- Fixed inner raceway of a slide with 31 mm free travel. 3,000 needed yearly.
- Datum: rear end x 0, centreline y 0, seat z 0. The seat is 12.85 mm wide.
- Two rows of crossed 2 mm rollers run on y ±6.8, z 3.5, in cages 31 mm long.
- Outer bars, with faces at y ±7.2, span x -15.5 to 35.5 at home and 15.5 to 66.5 when out. At least 34 mm of shared raceway must remain.
- M3 screws rise 4.3 mm above the seat at x 6, 25 and 42.
- The machine's M3 cap screws go down through it at x 14 and 34.
- The table passes at z 6.5. Nothing may reach beyond x 53.
- A plate at each end keeps the cages in.
- Moment: 1.8 N m steady, while the air holds the table with 70 N on a stop 25.5 mm off the centreline; 5.9 N m for an instant at the stops. Greased, open to dry air.

Line contact under rollers needs hard steel. I mill O1 soft with all its holes, harden it to about 60 HRC, then grind faces and raceways.

At 50.5 mm long, the rail shares 35.5 mm with the bars at home and 35 mm when out. It is 12.8 mm wide, which leaves 0.8 mm to each bar, and 6 mm high, 0.5 mm below the table.

Each side has a 90 degree groove with a 0.5 mm relief at its root for the wheel, and a lead-in at each end for the rollers. The machine's screw heads sink into counterbores of 6.5 × 3.3 mm, below the top face. These leave 2.1 mm of steel to the groove's relief. The three M3 threads pass right through, and two M2 threads in each end hold the cage stops.

CAD program (build123d, mm):

```python
"""Rail."""

import math
from collections import namedtuple
from build123d import *

Thread = namedtuple("Thread", "d pitch drill mouth clear")  # mouth: across the lead-in; clear: the screw's through hole
M2 = Thread(2, 0.4, 1.6, 2.3, 2.2)
M3 = Thread(3, 0.5, 2.5, 3.4, 3.4)
CHIP_ROOM = 1.6  # pitches of drilled hole under a blind thread
DRILL_POINT = 118
EDGE = 0.2  # broken edges
SIDES = (-1, 1)
SEAT_Z = 13
MOUNT_XS = (13, 33, 53)
RAIL_SCREW_XS = (25, 44, 61)
GUIDE_Y, GUIDE_Z = 6.8, 16.5  # the rollers' lines
ROLLER_D = 2
VEE = ROLLER_D / math.sqrt(2)  # from a roller's centre to the apex of its 90 degree groove
RELIEF_W, RELIEF = 0.5, 1.45  # grinding relief in the apex: width, and floor from the rollers' line
RACE_MOUTH = 2.6  # across the lead-in at a raceway's end
RAIL_X, RAIL_L, RAIL_W, RAIL_H = 19, 50.5, 12.8, 6
RAIL_SINK_D, RAIL_SINK, RAIL_SINK_R = 6.5, 3.3, 0.5  # for the heads of the user's M3 screws
RAIL_STOPPER_Y = 3.4  # its two screws
STOPPER_THREAD = 3.2
RAIL_VEE_Z = GUIDE_Z - SEAT_Z
UP = (0, 0, 1)
FRONT = (1, 0, 0)
REAR = (-1, 0, 0)
NEAR = (0, -1, 0)
FAR = (0, 1, 0)
UNDER = (Align.CENTER, Align.CENTER, Align.MAX)


def facing(points, way):
    """Places for holes whose mouths look this way."""
    return Locations(*[Plane(p, z_dir=way).location for p in points])


def point_height(d):
    return d / 2 / math.tan(math.radians(DRILL_POINT / 2))


def drill(d, depth):
    """A blind hole that ends in the drill's point."""
    Cylinder(d / 2, depth, align=UNDER, mode=Mode.SUBTRACT)
    with Locations((0, 0, -depth)):
        Cone(0, d / 2, point_height(d), align=UNDER, mode=Mode.SUBTRACT)


def countersink(mouth, d):
    Cone(d / 2, mouth / 2, (mouth - d) / 2, align=UNDER, mode=Mode.SUBTRACT)


def hole(d, depth, mouth=None):
    Cylinder(d / 2, depth, align=UNDER, mode=Mode.SUBTRACT)
    if mouth:
        countersink(mouth, d)


def tap(thread, depth, blind=False):
    hole(thread.d, depth, thread.mouth)
    if blind:
        drill(thread.drill, depth + CHIP_ROOM * thread.pitch)


def vee(way):
    """A raceway and its relief, about a roller's centre; its apex points along way."""
    return [(0, -VEE), (way * (VEE - RELIEF_W / 2), -RELIEF_W / 2), (way * RELIEF, -RELIEF_W / 2),
            (way * RELIEF, RELIEF_W / 2), (way * (VEE - RELIEF_W / 2), RELIEF_W / 2), (0, VEE)][::way]


with BuildPart() as rail:
    with BuildSketch(Plane.YZ) as section:
        Rectangle(RAIL_W, RAIL_H, align=(Align.CENTER, Align.MIN))
        chamfer(section.vertices().group_by(Axis.Y)[-1], EDGE)
        for s in SIDES:
            with Locations((s * GUIDE_Y, RAIL_VEE_Z)):
                Polygon(*vee(-s), align=None, mode=Mode.SUBTRACT)
    extrude(amount=RAIL_L)
    for s, way in zip(SIDES, (NEAR, FAR)):
        with facing([(x, s * RAIL_W / 2, RAIL_VEE_Z) for x in (0, RAIL_L)], way):
            countersink(RACE_MOUTH, 0)
    with facing([(x - RAIL_X, 0, RAIL_H) for x in RAIL_SCREW_XS], UP):
        tap(M3, RAIL_H)
    with facing([(x - RAIL_X, 0, RAIL_H) for x in MOUNT_XS[1:]], UP):
        hole(RAIL_SINK_D, RAIL_SINK)
        fillet(rail.edges(Select.LAST).filter_by(GeomType.CIRCLE).group_by(Axis.Z)[0], RAIL_SINK_R)
        hole(M3.clear, RAIL_H)
    for x, way in ((0, REAR), (RAIL_L, FRONT)):
        with facing([(x, s * RAIL_STOPPER_Y, RAIL_VEE_Z) for s in SIDES], way):
            tap(M2, STOPPER_THREAD, blind=True)

result = rail.part
```
